The face of a waterproof hand meter carries its window, rubber keypad and circuit board, and closes onto a rear shell at z 17, measured from the middle of the back with y toward the head. Over the probe socket, from y 80 on, this joint rises to z 26 between x 2 and 19, on ramps that start at x -9 and 30. That shell has a tongue 1.3 wide and 1 high, 1.5 in from the edge, under a soft gasket 1.1 x 2.7, and sends 2.9 mm tapping screws up to z 25 at (±34, 75), (±33, 6) and (±22, -80.5), each sealed by an O-ring 6 across against the end of its boss; the window is 73 x 42 x 2 with its back at z 28, centred on y 46, the board's front is at z 23, held by eight 2.2 x 8 tapping screws at (±25, 73.5), (±25, 17.5), (±10.5, -9.6) and (±10.5, -63.5), and a USB-C plug with a 12.35 x 6.5 grip enters the head at x -19.5, z 24.6. A rubber cover plugs that port, and is held by a 3.2 mm peg squeezed into its own hole at x -4, z 28. The keypad is a mat 2 thick with fifteen 5.5 mm stems, twelve 2.5 mm pegs and a skirt whose bead is 2.2 wide; expect 10 N on a key, 1 m of water and 5,000 shells a year.

Everything here locates something else, so one ABS injection moulding does it all, with a slide for the USB port.

The gasket groove is 1.7 wide and 3.1 deep. Less the tongue, 2.1 remains for 2.7 of gasket, so it is squeezed 22%. The keypad's skirt gets its own groove, about 1.75 wide at the bead, which squeezes that by a fifth.

A floor 2.2 thick supports the mat, holds the pegs and guides the stems in holes about 7 across. The window sits in a seat 0.4 larger than itself, relieved by 0.5 at both ends so that the stub of its gate cannot hold it off.

Bosses 7.4 across with 2.4 pilot holes take the case screws. Ribs 1.6 thick tie the four at the corners to the walls. The USB port is 13 x 7.

The model, in build123d:

```python
"""Front shell."""

from functools import cache
from math import radians, tan
from build123d import *

UP = (Align.CENTER, Align.CENTER, Align.MIN)
DOWN = (Align.CENTER, Align.CENTER, Align.MAX)
HALF_LENGTH, HEAD, GRIP, HOOD = 92.5, 46.5, 38.5, 31
HOOD_Y, SHOULDER_Y, WAIST_TOP, WAIST_END, HEEL_Y = 90.5, 81.5, 21, 0, -86
CORNER_R, WAIST_R, HOOD_PROUD, HOOD_DRAFT = 10.5, 12, 0.4, 1.5
FACE_Z = 34.2
CROWN_R = 250
SEAM_Z = 17
PANEL_INSET, PANEL_SHORT, PANEL_STEP, RIM_R, FRONT_DRAFT = 6.5, 1.2, 1, 4.5, 2
WALL, FACE_WALL, SIDE_WALL = 2.5, 3, 4.3
GROOVE = (1.3, 3)
GROOVE_DEPTH = 3.1
HUMP_Z, HUMP_HALF, HUMP_RAMP, HUMP_Y = 26, 8.5, 11, 80  # the seam rises over the socket
CASE_SCREWS = [(s * x, y) for x, y in ((34, 75), (33, 6), (22, -80.5)) for s in (-1, 1)]  # the middle pair is driven from under the rear shell's battery cover
RIB_T = 1.6
FACE_R = 1.5
RIB_R = 0.7
GATE_ROOM = 0.5  # left free for the vestige of a gate, where its edge fits into another piece
DISPLAY_Y, OPENING = 46, (68.5, 37.5)
WINDOW, WINDOW_T, WINDOW_Z = (73, 42), 2, 28
PAD_INSET, PAD_TOP, PAD_T = 8, 12, 2
KEY_PITCH, KEY_TOP = (19.5, 17.25), -1
CONTACTS = [(KEY_PITCH[0] * column, KEY_TOP - KEY_PITCH[1] * row) for row in range(5) for column in (-1, 0, 1)]
STEM_D = 5.5
PAD_GROOVE = 1.6
PAD_GROOVE_DEPTH, PAD_DRAFT, FLOOR_T, PEG_D = 2.7, 0.6, 2.2, 2.5
PEGS = [(s * x, y) for x, y in [(24, KEY_TOP - KEY_PITCH[1] * (row + 0.5)) for row in range(4)] + [(10, 6.5), (10, -77)] for s in (-1, 1)]
BOARD_Z = 23
BOARD_TAB = (13, 85.5)
BOARD_SCREWS = [(s * x, y) for x, y in ((25, 73.5), (25, 17.5), (10.5, -9.6), (10.5, -63.5)) for s in (-1, 1)]
USB_X, USB_Z, USB_PORT, USB_R = -19.5, BOARD_Z + 1.6, (13, 7), 1  # clears a USB-C plug's grip, 12.35 x 6.5 with square corners
ANCHOR = (-4, 28)
ANCHOR_D = 2.6
SOCKET_X = 10.5


def face_z(x):
    return FACE_Z - x * x / (2 * CROWN_R)


@cache
def outline(inset=0, short=0):
    """The case in plan at its seam, or a line so far inside it; short draws the heel in."""
    side = [(HOOD, HOOD_Y - HOOD_PROUD), (HEAD, SHOULDER_Y), (HEAD, WAIST_TOP), (GRIP, WAIST_END), (GRIP, HEEL_Y + short)]
    with BuildSketch() as plan:
        with BuildLine():
            for s in (-1, 1):
                Polyline([(s * x, y) for x, y in side])
            for (x, y), middle in ((side[0], HALF_LENGTH - HOOD_PROUD), (side[-1], short - HALF_LENGTH)):
                ThreePointArc((-x, y), (0, middle), (x, y))
        make_face()
        for (_, y), radius in zip(side, (CORNER_R, CORNER_R, WAIST_R, WAIST_R, CORNER_R)):
            fillet(plan.vertices().filter_by_position(Axis.Y, y - 0.01, y + 0.01), radius)
        if inset:
            offset(amount=-inset)
    return plan.sketch if plan.face().normal_at().Z > 0 else Sketch([-plan.face()])


@cache
def crown(depth):
    """All that lies so far under the crowned face, or further."""
    with BuildPart() as solid:
        with BuildSketch(Plane.XZ):
            with BuildLine():
                arc = ThreePointArc((-60, face_z(60) - depth), (0, FACE_Z - depth), (60, face_z(60) - depth))
                Polyline(arc @ 1, (60, -5), (-60, -5), arc @ 0)
            make_face()
        extrude(amount=120, both=True)
    return solid.part


@cache
def under_seam(lift=0):
    """All that lies under the seam between the shells, raised by lift."""
    with BuildPart() as solid:
        with Locations((0, 0, SEAM_Z + lift)):
            Box(200, 300, 60, align=DOWN)
        with BuildSketch(Plane.XZ.offset(-HUMP_Y)):
            with Locations((SOCKET_X, lift)):
                Polygon((-HUMP_HALF - HUMP_RAMP, SEAM_Z), (HUMP_HALF + HUMP_RAMP, SEAM_Z), (HUMP_HALF, HUMP_Z), (-HUMP_HALF, HUMP_Z), align=None)
        extrude(amount=-70)
    return solid.part


def seam_band(insets, low, high):
    """A loop that follows the seam, between two insets and two heights over it."""
    with BuildPart() as band:
        with BuildSketch():
            add(outline(insets[0]))
            add(outline(insets[1]), mode=Mode.SUBTRACT)
        extrude(amount=FACE_Z)
        add(under_seam(high), mode=Mode.INTERSECT)
        add(under_seam(low), mode=Mode.SUBTRACT)
    return band.part


def crowned(plan, z, draft, depth, radius=0):
    """A plan drawn up from z to the crown, with a rounded top edge."""
    with BuildPart() as solid:
        with BuildSketch(Plane.XY.offset(z)):
            add(plan)
        extrude(amount=FACE_Z + 2 - z, taper=draft)
        add(crown(depth), mode=Mode.INTERSECT)
        if radius:
            fillet(solid.faces().sort_by(Axis.Z)[-1].edges(), radius)
    return solid.part


@cache
def pad_plan(play=0):
    with BuildSketch() as plan:
        add(outline(PAD_INSET + play, PANEL_SHORT))
        split(bisect_by=Plane.XZ.offset(play - PAD_TOP))
        fillet(plan.vertices().group_by(Axis.Y)[-1], max(2.2 - play, 0.3))
    return plan.sketch


def pad_band(insets, top, bottom):
    """A loop along the keypad's edge, between two insets and two depths under the face."""
    with BuildPart() as band:
        with BuildSketch(Plane.XY.offset(BOARD_Z)):
            add(pad_plan(insets[0]))
            add(pad_plan(insets[1]), mode=Mode.SUBTRACT)
        extrude(amount=FACE_Z)
        add(crown(top), mode=Mode.INTERSECT)
        add(crown(bottom), mode=Mode.SUBTRACT)
    return band.part


@cache
def front_form():
    """Outside of the front: rounded rim, raised panel, and the hood over the sockets."""
    with BuildSketch() as plan:
        with BuildLine():
            arc = ThreePointArc((HOOD, HOOD_Y), (0, HALF_LENGTH), (-HOOD, HOOD_Y))
            Polyline(arc @ 1, (-HOOD, 72), (HOOD, 72), arc @ 0)
        make_face()
        fillet(plan.vertices().group_by(Axis.Y)[-1], 1)
    with BuildPart() as form:
        add(crowned(outline(), SEAM_Z, FRONT_DRAFT, PANEL_STEP, RIM_R))
        add(crowned(outline(PANEL_INSET, PANEL_SHORT), FACE_Z - 6, 0, 0))
        add(crowned(plan.sketch, SEAM_Z, HOOD_DRAFT, 0))
    return form.part


def display_opening():
    with BuildPart() as opening:
        with BuildSketch(Plane.XY.offset(WINDOW_Z + WINDOW_T)):
            with Locations((0, DISPLAY_Y)):
                RectangleRounded(*OPENING, 0.8)
        extrude(amount=7, taper=-15)
    return opening.part


def usb_port():
    """The port, and the hole that anchors its cover"""
    with BuildPart() as port:
        with BuildSketch(Plane.XZ.offset(-BOARD_TAB[1])):
            with Locations((USB_X, USB_Z)):
                RectangleRounded(*USB_PORT, USB_R)
            with Locations(ANCHOR):
                Circle(ANCHOR_D / 2)
        extrude(amount=-12, taper=-0.5)
    return port.part


def posts(places, diameter, low, high, draft):
    """Bosses or holes along z; the diameter holds at low, and they widen upward by the draft."""
    with BuildPart() as solid:
        with Locations(*[(x, y, low) for x, y in places]):
            Cone(diameter / 2, diameter / 2 + (high - low) * tan(radians(draft)), high - low, align=UP)
    return solid.part


def between_ribs(way, draft):
    """The room over (1) or under (-1) the seam, less the ribs that tie the corner screws to the walls; their rounded roots run into the wall"""
    with BuildPart() as ribs:
        for x, y in CASE_SCREWS[:2] + CASE_SCREWS[4:]:
            for toward in ((x, 0), (0, y)):
                with BuildSketch(Plane((x, y, SEAM_Z + way), x_dir=toward, z_dir=(0, 0, way))):
                    Rectangle(18, RIB_T, align=(Align.MIN, Align.CENTER))
                extrude(amount=SEAM_Z, taper=-0.5)
    with BuildPart() as room:
        with BuildSketch(Plane((0, 0, SEAM_Z), x_dir=(way, 0, 0), z_dir=(0, 0, way))):
            add(outline(SIDE_WALL - 0.03))
        extrude(amount=SEAM_Z, taper=draft)
        add(ribs.part, mode=Mode.SUBTRACT)
        fillet([edge for edge in room.edges(Select.NEW) if edge.bounding_box().size.Z > 1], RIB_R)
    return room.part


with BuildPart() as room:
    add(crowned(outline(SIDE_WALL), SEAM_Z, 1, FACE_WALL, FACE_R))
    with BuildPart(mode=Mode.SUBTRACT):  # floor under the keypad
        with Locations((0, PAD_TOP + WALL, SEAM_Z)):
            Box(100, 120, 20, align=(Align.CENTER, Align.MAX, Align.MIN))
        add(crowned(outline(SIDE_WALL), SEAM_Z, 1, PAD_T + FLOOR_T, FACE_R), mode=Mode.SUBTRACT)
    add(pad_band((-1.5, PAD_GROOVE + 1.5), PAD_T, PAD_T + PAD_GROOVE_DEPTH + 1.5), mode=Mode.SUBTRACT)  # channel round the keypad's groove
    with BuildSketch(Plane.XY.offset(WINDOW_Z)):  # frame round the window
        with Locations((0, DISPLAY_Y)):
            RectangleRounded(WINDOW[0] + 2.8 + 2 * GATE_ROOM, WINDOW[1] + 2.8, 2.4)
    extrude(amount=5, taper=-1, mode=Mode.SUBTRACT)
    add(posts(CASE_SCREWS, 7.4, SEAM_Z, FACE_Z, 0.6), mode=Mode.SUBTRACT)
    add(between_ribs(1, 1), mode=Mode.INTERSECT)
    add(posts(BOARD_SCREWS, 4.8, BOARD_Z, FACE_Z, 0.6), mode=Mode.SUBTRACT)
with BuildPart() as shell:
    add(front_form())
    add(room.part, mode=Mode.SUBTRACT)
    add(under_seam(), mode=Mode.SUBTRACT)
    add(seam_band(GROOVE, -0.5, GROOVE_DEPTH), mode=Mode.SUBTRACT)
    with BuildPart(mode=Mode.SUBTRACT):  # recess for the keypad, with a groove for its sealing skirt
        add(crowned(pad_plan(), BOARD_Z, -PAD_DRAFT, -1))
        add(crown(PAD_T + PAD_GROOVE_DEPTH), mode=Mode.SUBTRACT)
        add(crowned(pad_plan(PAD_GROOVE), BOARD_Z, PAD_DRAFT, PAD_T), mode=Mode.SUBTRACT)
    add(posts(PEGS, PEG_D + 0.2, BOARD_Z + 3, FACE_Z, -0.5), mode=Mode.SUBTRACT)
    add(posts(CONTACTS, STEM_D + 1.5, BOARD_Z + 3, FACE_Z, -1), mode=Mode.SUBTRACT)  # guides for the key stems
    add(display_opening(), mode=Mode.SUBTRACT)
    with BuildSketch(Plane.XY.offset(WINDOW_Z)):  # seat of the window, relieved at both ends for its gate
        with Locations((0, DISPLAY_Y)):
            RectangleRounded(WINDOW[0] + 0.4, WINDOW[1] + 0.4, 1.2)
            RectangleRounded(WINDOW[0] + 0.4 + 2 * GATE_ROOM, 14, GATE_ROOM)
    extrude(amount=WINDOW_T, mode=Mode.SUBTRACT)
    add(usb_port(), mode=Mode.SUBTRACT)
    for screws, depth in ((CASE_SCREWS[:2], 12), (CASE_SCREWS[2:], 8.7)):  # pilot holes, shorter under the keypad's groove
        add(posts(screws, 2.4, SEAM_Z, SEAM_Z + depth, -0.5), mode=Mode.SUBTRACT)
    add(posts(BOARD_SCREWS, 1.8, BOARD_Z, BOARD_Z + 7.2, -0.5), mode=Mode.SUBTRACT)

result = shell.part
```
